In the rear bay of a warehouse robot, a horizontal steel seat carries a payload post and a pillar for the deck's rear edge. This part props the seat's inner edge from below.

Measure x aft from the cross wall's rear face, y from the robot's centreline, z from the top of the base plate.
- Seat: underside at z = 110. Its inner strip, from y = 92 to 138, ends at x = 109. Its front edge is welded to the cross wall from y = 92 to 240.
- Cross wall, 3.04 mm: upright slot, 20.3 × 5.06 mm, centred at y = 102.4, z = 60.2.
- Base plate, 4.76 mm: slot along x, 20.3 × 5.06 mm, centred at x = 107, y = 102.4.
- A swivelling caster sweeps the room outboard of y = 111.
- Loads on the seat, downward: 1.0 kN at x = 22, y = 240 and 0.7 kN at x = 144, y = 210.
- The frame is welded; dry indoor use.
- 600 a year, two in each robot.

The pillar load hangs far behind the cross wall, so the seat wants to droop. Together the two loads make 1,000 × 22 + 700 × 144 = 123 N·m at the wall. A deep upright plate takes that best.

I use 4.76 mm S235, laser cut and left flat. At full height the root has 4.76 × 110² / 6 = 9,600 mm³, so even if the rib took all of this moment it would see 13 MPa. It can't carry the loads alone, though: they stand 138 and 108 mm outboard of it, and 1,000 × 138 + 700 × 108 = 214 N·m would bend a flat plate over sideways. The seat's weld to the cross wall takes that in the wall's own plane, with about 6 × 214,000 / 148² = 59 N per mm at the ends of the edge, which is light work for a weld. The thickness also suits welding to the base plate and the heavier seat, and the rib stays between y = 100 and 104.8, clear of the caster.

The top edge runs 105 mm, just short of the end of the seat's inner strip. From there the rear edge slopes down to a foot 142 mm long, which spreads the load on the base plate. A 76 × 40 mm window lightens the middle. One tab in each slot sets the rib for welding.

The model, in CadQuery:

```python
"""Post rib.

The cross wall's rear face lies at x = 193.04 and the top of the base plate at z = 39.76.
y = 0 is the middle of the rib's thickness, which stands 102.38 from the robot's centreline.
"""

import cadquery as cq

THIN = 2.28
SHEET = 3.04
PLATE = 4.76
HEAVY = 7.94
BASE_Z = 35
FLOOR = BASE_Z + PLATE
CROSS_X = 190
BAY_X = CROSS_X + SHEET  # where the end bays begin
CASTER_H = 128
RIB_X = 335
RIB_WINDOW = 40
POWER_Z = 160
POST_SEAT_TOP = POWER_Z - THIN
POST_SEAT_Z = POST_SEAT_TOP - HEAVY
POST_SEAT_STEP = (302, 138)
TAB_W = 20
TAB_SHORT = 0.5
UPRIGHT_TAB_Z = 100
RIB_TAB_X = 300

rim = [(RIB_X, FLOOR + 20), (POST_SEAT_STEP[0] - 4, POST_SEAT_Z), (BAY_X, POST_SEAT_Z)]
window = (219, 295)

rib = (
    cq.Workplane("XZ")
    .polyline([(BAY_X, FLOOR), (RIB_X, FLOOR), *rim])
    .close()
    .extrude(PLATE / 2, both=True)
    .faces(">X")
    .edges(">Z")
    .fillet(6)
)

opening = (
    cq.Workplane("XZ")
    .center(sum(window) / 2, (FLOOR + CASTER_H) / 2)
    .slot2D(window[1] - window[0], RIB_WINDOW)
    .extrude(PLATE, both=True)
)

# Tabs for the slots in the base plate and the cross wall
base_tab = cq.Workplane("XY").box(TAB_W, PLATE, 2 * (PLATE - TAB_SHORT)).translate((RIB_TAB_X, 0, FLOOR))
wall_tab = cq.Workplane("XY").box(2 * (SHEET - TAB_SHORT), PLATE, TAB_W).translate((BAY_X, 0, UPRIGHT_TAB_Z))

result = rib.cut(opening).union(base_tab).union(wall_tab)
```
